Stub axle for a driven robot wheel. Places are measured along its axis from the robot's middle.

The reducer drives it through a bore with 25 involute teeth of module 1.25 at 20 degrees, open from 29 to 137 mm. The bore is 30.2 mm across the tips of its teeth and 35.6 mm across their roots, with gaps 2.5 mm wide on the 31.25 mm pitch circle. The reducer runs in its own bearings and must carry no wheel load. Two 6208 bearings (bore 40 mm) sit at 150 to 168 and 190 to 208 mm, with a spacer between their inner rings. The wheel hub follows from 208 to 256 mm, with a 35 mm bore and a keyway for a 10 x 8 x 40 key. A 4 mm washer and an M20 locknut 24 mm high must clamp hub, rings and spacer together.

Peak torque is 250 N m. The wheel's middle is at 248 mm and loads it with 3 kN, shocks included, and with 0.7 kN sideways at the tyre, 195 mm from the axis. The shop hobs, mills and grinds. Yearly need: 800.

Everything clamps one way, so the diameters step down outward from a single collar. The collar is 49 mm across and ends at 150 mm, where the first bearing rests. After it come the 40 mm bearing seat, the 35 mm hub seat and the M20 thread. The hub seat ends at 255 mm, 1 mm inside the hub, so the nut clamps the hub and not the shaft's shoulder.

Inward, a 28 mm neck leads to 22 mm of hobbed teeth. They have play in the reducer's bore, so the two sets of bearings don't strain each other. The neck gives the hob its run-out and is the weakest section in torsion: 16 x 250 N m / (π x 28³ mm³) = 58 MPa.

The wheel bends the keyway's section with 3 kN x 35 mm + 0.7 kN x 195 mm = 242 N m, or 68 MPa. 42CrMo4 leaves ample margin for both. It is turned, hobbed, milled and ground.

The part in CadQuery (millimetres):

```python
"""Axle."""

import math
import cadquery as cq

BEARING_BORE = 40
BEARING_W = 18
BEARING_GAP = 22
BEARING_X = 150
BEARING_XS = (BEARING_X, BEARING_X + BEARING_W + BEARING_GAP)
HUB_X = BEARING_XS[1] + BEARING_W
HUB_SEAT_X = 256
SHAFT_D, KEY_W, KEY_H, KEY_SINK, HUB_KEY = 35, 10, 8, 5, (233, 40)  # DIN 6885 key, with its middle and length
AXLE_X, SPLINE_END, RELIEF_D = 102, 124, 28
SPLINE = {"module": 1.25, "teeth": 25, "pressure_angle": 20, "shift": 0.5}  # ISO 53; the play lets axle and reducer run in their own bearings
SPLINE_SHAFT = (29.4, 35, 2.3)


def sin(angle):
    return math.sin(math.radians(angle))


def cos(angle):
    return math.cos(math.radians(angle))


def polar(r, angle):
    return (r * cos(angle), r * sin(angle))


def section(profile):
    """The half section of a round piece through (radius, z) or (radius, z, chamfer)."""
    points = []
    for i, (r, z, *size) in enumerate(profile):
        if not size:
            points.append((r, z))
            continue
        for near in (profile[i - 1], profile[(i + 1) % len(profile)]):
            t = size[0] / math.hypot(near[0] - r, near[1] - z)
            points.append((r + t * (near[0] - r), z + t * (near[1] - z)))
    return cq.Workplane("XZ").polyline(points).close()


def sleeve(bore, d, z0, z1):
    return section([(bore / 2, z0), (d / 2, z0), (d / 2, z1), (bore / 2, z1)])


THREAD_X, AXLE_END, SHAFT_R, COLLAR_X = HUB_SEAT_X - 1, 286, SHAFT_D / 2 - 0.015, BEARING_X - 6
AXLE = [(0, AXLE_X), (SPLINE_SHAFT[1] / 2, AXLE_X, 2), (SPLINE_SHAFT[1] / 2, COLLAR_X), (24.5, COLLAR_X, 0.5), (24.5, BEARING_X, 0.5),
        (BEARING_BORE / 2 + 0.01, BEARING_X), (BEARING_BORE / 2 + 0.01, HUB_X - 1, 0.5), (SHAFT_R, HUB_X - 1), (SHAFT_R, THREAD_X, 1), (10, THREAD_X),
        (10, AXLE_END, 1.6), (0, AXLE_END)]


def spline(small, large, width):
    """The section of the splined shaft, with involute flanks; width is the tooth's, on the pitch circle."""
    pitch_r = SPLINE["module"] * SPLINE["teeth"] / 2
    base_r, step = pitch_r * cos(SPLINE["pressure_angle"]), 360 / SPLINE["teeth"]

    def flank(r, middle, way):
        rolled = [math.tan(math.acos(base_r / q)) - math.acos(base_r / q) for q in (pitch_r, r)]
        return polar(r, middle + way * math.degrees(width / (2 * pitch_r) + rolled[0] - rolled[1]))

    root, mid, tip = small / 2, (small + large) / 4, large / 2
    wire = cq.Workplane("XY", origin=(0, 0, AXLE_X)).moveTo(*flank(root, step / 2, -1))
    for a in [(k + 0.5) * step for k in range(SPLINE["teeth"])]:
        wire = (
            wire.threePointArc(flank(mid, a, -1), flank(tip, a, -1))
            .threePointArc(polar(tip, a), flank(tip, a, 1))
            .threePointArc(flank(mid, a, 1), flank(root, a, 1))
            .threePointArc(polar(root, a + step / 2), flank(root, a + step, -1))
        )
    return wire.close()


middle, length = HUB_KEY
axle = section(AXLE).revolve(360, (0, 0, 0), (0, 1, 0))
relief = sleeve(RELIEF_D, 40, SPLINE_END, COLLAR_X).revolve(360, (0, 0, 0), (0, 1, 0))

teeth = spline(SPLINE_SHAFT[0], SPLINE_SHAFT[1] + 0.4, SPLINE_SHAFT[2]).extrude(SPLINE_END - AXLE_X)
tooth_gaps = (
    cq.Workplane("XY", origin=(0, 0, AXLE_X))
    .circle(20)
    .extrude(SPLINE_END - AXLE_X)
    .cut(teeth)
)

keyway = (
    cq.Workplane(cq.Plane(origin=(SHAFT_D / 2 - KEY_SINK, 0, middle), xDir=(0, 0, 1), normal=(1, 0, 0)))
    .slot2D(length, KEY_W)
    .extrude(KEY_H)
)

result = axle.cut(relief).cut(tooth_gaps).cut(keyway)
```
